A wafer prober's shield is a ball split upright through its centre. This part is the fixed rear half; the front half is a 3 kg cover of the same shape, hinged at the right. Azimuth 0° is right and 90° rear, seen from the ball's centre.

- Cover rim: 532 mm outside diameter.
- Supporting wall, 5052 aluminium: level top edge 156 mm below centre, 213.2 to 215.2 mm radius.
- Two hinge arms, 5052, lie along 57° of the outside, about 111 mm above and below centre. The cover's weight acts 300 mm from the hinge axis.
- Four M16 plugs: azimuth 86° and 94°, elevation 17.3° and 24.7°.
- Two rim tabs: 4 mm fasteners at azimuth 6.5° and 173.5°, elevation 27.5°, 33° and 38.5°.
- M4 bond screw: azimuth 8°, elevation 0°. M6 earth stud: azimuth 90°, elevation 0°.
- Must conduct to its neighbours; at most 3 kg.
- 40 a year.

At 40 a year a press tool would not pay, but a spinning mandrel does, and the cover can be spun on the same one. That settles the shape as half a ball, 532 mm across, and asks for a soft alloy. 5052 spins well, welds to the wall and arms, and conducts without paint.

The skin is 3 mm. Its 0.35 m² then weighs 0.35 x 3 x 2.68 = 2.8 kg; steel of that thickness would weigh 8.2 kg. The cover pulls on each hinge arm with about 3 x 9.81 x 300/221 = 40 N, spread along some 240 mm of skin.

The 6.6 mm hole at the pole centres the blank on the mandrel and later takes the earth stud. The shell is cut level 156 mm below centre, where its edge covers the wall's. Plug holes of 16.5 mm and fastener holes of 4.2 mm are cut after spinning, as is a notch of 20 x 70 mm in the rim at each side.

CAD program (FreeCAD, mm):

```python
"""Hood."""

import math

import FreeCAD as App
import Part
from FreeCAD import Vector

BALL_R = 266
SKIN = 3
BALL_CUT = 156
INNER_R = BALL_R - SKIN
NOTCH_H, NOTCH_DEEP = 70, 20
POLE_HOLE = 6.6  # centres each shell on the spinning mandrel and is shut by a screw, the hood's by the earth stud
TAB_AZ = 6.5
TAB_EL = 33
TAB_HOLES = (-5.5, 0, 5.5)
RIVET_HOLE = 4.2
PORTS = [(90 + az, 21 + el) for az in (-4, 4) for el in (-3.7, 3.7)]
PORT_HOLE = 16.5
BOND_AZ = 8
BOND_EL = 0


def on_ball(az, el, r):
    """A place on the ball, with z pointing outward."""
    turn = App.Rotation(Vector(0, 0, 1), az) * App.Rotation(Vector(0, 1, 0), 90 - el)
    return App.Placement(turn.multVec(Vector(0, 0, r)), turn)


def holes(d, z0, z1, *places):
    """Cutters for holes from z0 to z1 at the places."""
    cutter = Part.makeCylinder(d / 2, z1 - z0, Vector(0, 0, z0))
    return [cutter.transformed(place.toMatrix()) for place in places]


def shell(side, cut):
    def point(r, z):
        return Vector(0, side * math.sqrt(r**2 - z**2), -z)

    pole = POLE_HOLE / 2
    outer = [point(BALL_R, z) for z in (BALL_R, BALL_R / 2, pole)]
    inner = [point(INNER_R, z) for z in (pole, INNER_R / 2, INNER_R)]
    profile = Part.Wire([
        Part.Arc(*outer).toShape(),
        Part.LineSegment(outer[-1], inner[0]).toShape(),
        Part.Arc(*inner).toShape(),
        Part.LineSegment(inner[-1], outer[0]).toShape(),
    ])
    half = Part.Face(profile).revolve(Vector(0, 0, 0), Vector(0, 1, 0), 360)
    keep = Part.makeBox(4 * BALL_R, 4 * BALL_R, 2 * BALL_R, Vector(-2 * BALL_R, -2 * BALL_R, -cut))
    return half.common(keep)


TAB_PLACES = [(az, TAB_EL + el) for az in (TAB_AZ, 180 - TAB_AZ) for el in TAB_HOLES]

hood = shell(1, BALL_CUT)
hood = hood.cut(Part.makeBox(3 * BALL_R, 2 * NOTCH_DEEP, NOTCH_H, Vector(-1.5 * BALL_R, -NOTCH_DEEP, -NOTCH_H / 2)))
hood = hood.cut(holes(PORT_HOLE, -5, 1, *[on_ball(*port, BALL_R) for port in PORTS]))
hood = hood.cut(holes(RIVET_HOLE, -5, 1, *[on_ball(*place, BALL_R) for place in (*TAB_PLACES, (BOND_AZ, BOND_EL))]))

result = hood
Part.show(result)
```
